Four posts carry the table for a steel ring frame above the sliding bed of a wafer tape mounter. Measured from the bed's upper face, the table's underside lies at 85.5 mm, and the posts stand at the corners of a 235 mm square. At each corner the bed, 10 mm thick, has a 5.5 mm hole, and the table, 19.5 mm thick, has a 4.5 mm hole countersunk from above. A roller presses on the table with 50 N, as far out as 151 mm from its middle. If the table is blocked, the drive pushes it sideways with up to 127 N. The table should stay parallel to the bed within 0.1 mm, indoors and dry; 240 posts are needed a year.

Height matters more than strength here, so each post is one plain piece whose length alone sets the table. I take 20 mm drawn 6061 bar, faced to 85.5 mm; all four are cut at one stop setting.

A quarter of the side push is 32 N. Taken as a cantilever, the post sees 32 × 85.5 = 2.7 N m, or 3.5 N/mm² on a 20 mm section, and moves about 0.01 mm. The front pair carries 57 N together when the roller is at the table's edge, which is negligible.

The 20 mm end faces stand square on bed and table without a flange. The lower end is tapped M5 and the upper end M4, to suit the holes, both 12 mm deep with the core hole running on below. That takes about 10 mm of screw at each end. Edges are chamfered 0.5 mm so that no burr lifts a face.

The part in FreeCAD (millimetres):

```python
"""Table post."""

import FreeCAD as App
import Part
from FreeCAD import Vector

UP = Vector(0, 0, 1)
DOWN = Vector(0, 0, -1)
ORIGIN = Vector(0, 0, 0)
PITCH = {3: 0.5, 4: 0.7, 5: 0.8, 6: 1, 10: 1.5}  # ISO 261, coarse
CROSS_Z = 123
CROSS_T = 15
RAIL_H = 28
RAIL_SEAT = 1
BED_Z = CROSS_Z + CROSS_T + RAIL_H - 2 * RAIL_SEAT
BED_T = 10
BED_TOP = BED_Z + BED_T
TABLE_TOP = 279
FRAME_TABLE_T = 7.5
CARRIER_T = 12
CARRIER_Z = TABLE_TOP - FRAME_TABLE_T - CARRIER_T


def drill(shape, at, way, d, depth):
    return shape.cut(Part.makeCylinder(d / 2, depth, at, way))


def tap(shape, at, way, m, depth):
    """Blind thread at the major diameter, with the core hole three pitches deeper."""
    shape = drill(shape, at, way, m, depth)
    return drill(shape, at, way, m - PITCH[m], depth + 3 * PITCH[m])


d = 20
length = CARRIER_Z - BED_TOP
low = 5
high = 4

post = Part.makeCylinder(d / 2, length)
post = post.makeChamfer(0.5, [e for e in post.Edges if isinstance(e.Curve, Part.Circle)])
post = tap(post, ORIGIN, UP, low, 12)
post = tap(post, Vector(0, 0, length), DOWN, high, 12)

result = post
Part.show(result)
```
